- Job: in a small indoor robot, guide the coil spring that presses a sprung wheel drive to the floor, and end the drive's droop.
- It stands between two level steel plates with 135 mm clear between them. Each plate has a 6.6 mm hole on the rod's axis for an M6 x 12 button screw; the lower plate is 3 mm thick, the upper 2 mm.
- The drive's arm pivots 18 mm above the lower plate's top face, 223 mm ahead of the rod. Its tail is level at rest, with the underside 27 mm above the pivot.
- The rod passes through a slot in the tail, 13.5 mm wide and 19 mm long fore and aft.
- Droop must end 4.5 degrees below level. The tail then rests on the rod with about 25 N, more when the robot is lifted with a jerk.
- The spring stands on the tail and has a 17.6 mm bore.
- Damp floors. 1200 a year.

One turned piece can do both jobs: a 12 mm rod guides the spring, and an 18 mm collar at its foot stops the arm. The rod has 0.75 mm each side in the 13.5 mm slot. The collar is wider than the slot, so the tail lands on it on both sides.

The collar's height follows from the geometry. At 4.5 degrees the tail's underside has sunk about 18 mm where it touches, so the collar ends 27.1 mm above the plate.

The rod is 135 mm long and tapped M6 at both ends, with 12 mm of thread for the 9 to 10 mm of screw that enters. Held at both plates, it can't lean under the spring.

Free-cutting steel suits a part that is all turning and tapping, with no weld. The long thin section is turned against a tailstock. Zinc plating protects it from mop water.

The model, in CadQuery:

```python
"""Spring rod."""

import math
import cadquery as cq

PITCH = {3: 0.5, 4: 0.7, 5: 0.8, 6: 1, 8: 1.25}
LEAD_IN = 0.5
HEM_Z = 30  # the lower plate's top face, above the floor; the rod's foot, at zero in the model, stands on it
POST_L = 135
WHEEL_D = 150
AXLE_Z = WHEEL_D / 2
PIVOT_Y, PIVOT_Z = -128, 48  # low and far ahead, so that braking takes little load off the wheel
PIVOT_DROP = AXLE_Z - PIVOT_Z
WHEEL_TRAVEL = 10
SWING = round(math.degrees(math.asin(WHEEL_TRAVEL / -PIVOT_Y)), 1)
SWING_SIN, SWING_COS = math.sin(math.radians(SWING)), math.cos(math.radians(SWING))
ROD_Y = 95
ROD_D = 12
ROD_COLLAR = 18
ROD_TAP = 12
TAB_SLOT = (19, 13.5)
ROD_TOUCH_Y = ROD_Y + math.sqrt(ROD_COLLAR ** 2 - TAB_SLOT[1] ** 2) / 2
ROD_COLLAR_H = PIVOT_Z - HEM_Z + (PIVOT_DROP - (ROD_TOUCH_Y - PIVOT_Y) * SWING_SIN) / SWING_COS  # the droop stop


def turned(outline):
    """A piece of revolution about Z, from (diameter, z) corners."""
    return (
        cq.Workplane("XZ")
        .polyline([(d / 2, z) for d, z in outline])
        .close()
        .revolve(360, (0, 0, 0), (0, 1, 0))
    )


def tap_drill(size):
    return round(size - PITCH[size] + 0.001, 1)


def tap_depth(size, thread):
    """How deep the drill's full diameter goes under a blind thread."""
    return thread + 3 * PITCH[size]


def blind_thread(size, thread):
    """A tapped hole with the drill's point, down from the origin."""
    core, deep = tap_drill(size), tap_depth(size, thread)
    return turned([(0, 0), (size, 0), (size, -thread), (core, -thread), (core, -deep), (0, -deep - 0.3 * core)])


tap = blind_thread(6, ROD_TAP)

rod = (
    turned([(0, 0), (ROD_COLLAR - 2 * LEAD_IN, 0), (ROD_COLLAR, LEAD_IN), (ROD_COLLAR, ROD_COLLAR_H), (ROD_D, ROD_COLLAR_H), (ROD_D, POST_L - 1), (ROD_D - 2, POST_L), (0, POST_L)])
    .cut(tap.rotate((0, 0, 0), (1, 0, 0), 180))
    .cut(tap.translate((0, 0, POST_L)))
)

result = rod
```
